Floor of the left half of a harvester's cutting header; 20 a year, in wet soil. Datum: x rearward from the knife's line, y toward the machine's middle from the frame's outer face, which is 180 mm off that middle, in mm.

- On top, M4: rear roller block (-75.2, -9.5), (-44.5, -0.7); front block (-235.8, -55.5), (-205, -46.7), movable 2 mm either way along its own line.
- Belt drive: M4 (86.2, -45.4), (86.2, -25.4) and M3 (53.2, -48.4), (53.2, -22.4), movable 1.5 mm either way, 15 degrees off x and outward to the rear.
- Cutter motor: M4 at x -35 and 69, y -64 and -90.
- Below, M4: cutter bar (0, -34), (0, -50); skid (-122, -92), (-70, -92).
- Upright plates above, M3: (59, -7), (80, -7); (42, 19), (72, 19), (120, 19).
- The knife's 14 mm wide tail slides along x = 0, at the floor's own level, out to y = -21.
- At the inner edge, also at the floor's level: the knives' ends, from x = -33 to 13, out to y = 6; and a crop roller 22 mm in diameter, its axis at x = 26 and 8.5 mm above the floor's top, its end face at y = 24.
- Loads: 56 N upward at the skid's nose, x = -136; 240 N along y between motor and cutter bar.

Everything in this half of the header has to keep its place relative to the knife, so one flat plate carries it all. Laser cutting puts every hole and slot in place in a single set-up. I choose 3 mm 6061-T6.

The weakest section is at the knife's line. A notch 18 mm wide lets the knife's tail slide there, with 2 mm to spare on each side and 5 mm at its end. With the notch and two screw holes taken out, about 70 mm of width is left. The ground load then bends it at about 73 MPa (56 N × 136 mm / 105 mm³), well under the alloy's yield.

The inner edge is set back beside the crop roller. The roller reaches 2.5 mm below the floor's top, and its end face lies at y = 24, so an edge that ran straight at y = 24 would leave no gap and the roller would rub. From the step at x = 14 to x = 36 the edge lies at y = 22, which leaves 2 mm; at the floor's top the roller spans only x = 19 to 33. A short slope then leads the edge back to y = 24, because at y = 22 only 1.3 mm of metal would be left beside the M3 holes at y = 19. The right half's floor meets the roller's other end in the same way, so I ask its designer for the same 2 mm.

Tension is set with plain slots. The front roller's pair allows 2 mm either way, and the belt drive's four allow 1.5 mm either way at 15 degrees. No separate tensioner is needed. The corners are rounded to 2 mm so that leaves and hands don't catch.

The part in CadQuery (millimetres):

```python
"""Near base."""

import math
import cadquery as cq

NEAR = -1
PLATE = 6  # aluminium plate of beams, cheeks and blocks
CLEAR = {3: 3.4, 4: 4.5, 5: 5.5, 6: 6.2}
FRAME_Y = 180
CHEEK_Y = 158
BEAM_Y = 184
BEAM_SCREWS_X = (-333, -312)
CHEEK_SCREWS_X = (-350, -320, -272)
BASE_T = 3
BASE_OUTLINE = [(-640, 221), (-633, 261), (-590, 288), (-305, 284), (-276, 266), (-262, 236), (-262, 156), (-354, 156), (-356, 158), (-378, 158), (-378, 177), (-427, 177), (-427, 159)]  # set back to 158 beside the crop roller's end
SPLAY, SIDE_CORNER = 16, (-423, 195)
SIDE_ROLLERS = (25, 192)
SIDE_ROLLER_IN = 17.5
SIDE_TENSION = 2
BLOCK_BOLTS = 16
SPINDLE_BOLTS = 13
DRIVE_TENSION = 1.5
SIDE_DRIVE_C = 117
SIDE_DRIVE_ANGLE = 15
PEDESTAL_BOLTS = [(33, -10), (33, 10)]
CRANK_AT = (-375, -257)
CRANK_R = 12.5
ROD_L = 78
BRIDGE_BOLTS = [(x, y) for x in (-52, 52) for y in (-13, 13)]
KNIFE_X = -392
BAR_SCREWS_Y = (214, 230)
ROD_REACH = [math.sqrt((ROD_L + way * CRANK_R) ** 2 - (CRANK_AT[0] - KNIFE_X) ** 2) for way in (-1, 1)]
KNIFE_PIN_Y = CRANK_AT[1] + sum(ROD_REACH) / 2
SKID_X = -488
SKID_Y = 272
SKID_SCREWS = 26


def cos(a):
    return math.cos(math.radians(a))


def sin(a):
    return math.sin(math.radians(a))


def on_side(s, along, inward):
    """(x, y) in a side unit: forward along its wall, inward from it."""
    return SIDE_CORNER[0] - along * cos(SPLAY) - inward * sin(SPLAY), s * (SIDE_CORNER[1] + along * sin(SPLAY) - inward * cos(SPLAY))


def spindle_at(s):
    x, y = on_side(s, SIDE_ROLLERS[0], SIDE_ROLLER_IN)
    return x + SIDE_DRIVE_C * cos(SIDE_DRIVE_ANGLE), y + s * SIDE_DRIVE_C * sin(SIDE_DRIVE_ANGLE)


def block_bolts(s, roller):
    return [on_side(s, roller + way * BLOCK_BOLTS, SIDE_ROLLER_IN) for way in (-1, 1)]


BASE_ORIGIN = (KNIFE_X, FRAME_Y)
s = NEAR

x0, y0 = spindle_at(s)
base = (
    cq.Workplane("XY", origin=(-BASE_ORIGIN[0], -s * BASE_ORIGIN[1], 0))
    .polyline([(x, s * y) for x, y in BASE_OUTLINE])
    .close()
    .extrude(BASE_T)
    .edges("|Z")
    .fillet(2)
)

m4_holes = (
    block_bolts(s, SIDE_ROLLERS[0])
    + [(KNIFE_X, s * y) for y in BAR_SCREWS_Y]
    + [(SKID_X + way * SKID_SCREWS, s * SKID_Y) for way in (-1, 1)]
    + [(CRANK_AT[0] + x, CRANK_AT[1] + y) for x, y in BRIDGE_BOLTS]
)
m3_holes = (
    [(x, s * (BEAM_Y + PLATE / 2)) for x in BEAM_SCREWS_X]
    + [(x, s * (CHEEK_Y + PLATE / 2)) for x in CHEEK_SCREWS_X]
)
base = base.pushPoints(m4_holes).circle(CLEAR[4] / 2).cutBlind(BASE_T)
base = base.pushPoints(m3_holes).circle(CLEAR[3] / 2).cutBlind(BASE_T)

base = (
    base.pushPoints(block_bolts(s, SIDE_ROLLERS[1]))
    .slot2D(2 * SIDE_TENSION + CLEAR[4], CLEAR[4], -s * SPLAY)
    .cutBlind(BASE_T)
)
for places, m in ((PEDESTAL_BOLTS, 4), ([(0, way * SPINDLE_BOLTS) for way in (-1, 1)], 3)):
    base = (
        base.pushPoints([(x0 + x, y0 + y) for x, y in places])
        .slot2D(2 * DRIVE_TENSION + CLEAR[m], CLEAR[m], s * SIDE_DRIVE_ANGLE)  # tensions the toothed belt
        .cutBlind(BASE_T)
    )
base = (
    base.pushPoints([(KNIFE_X, KNIFE_PIN_Y + 5)])
    .slot2D(60, 18, 90)  # the knife's tail runs here
    .cutBlind(BASE_T)
)

result = base
```
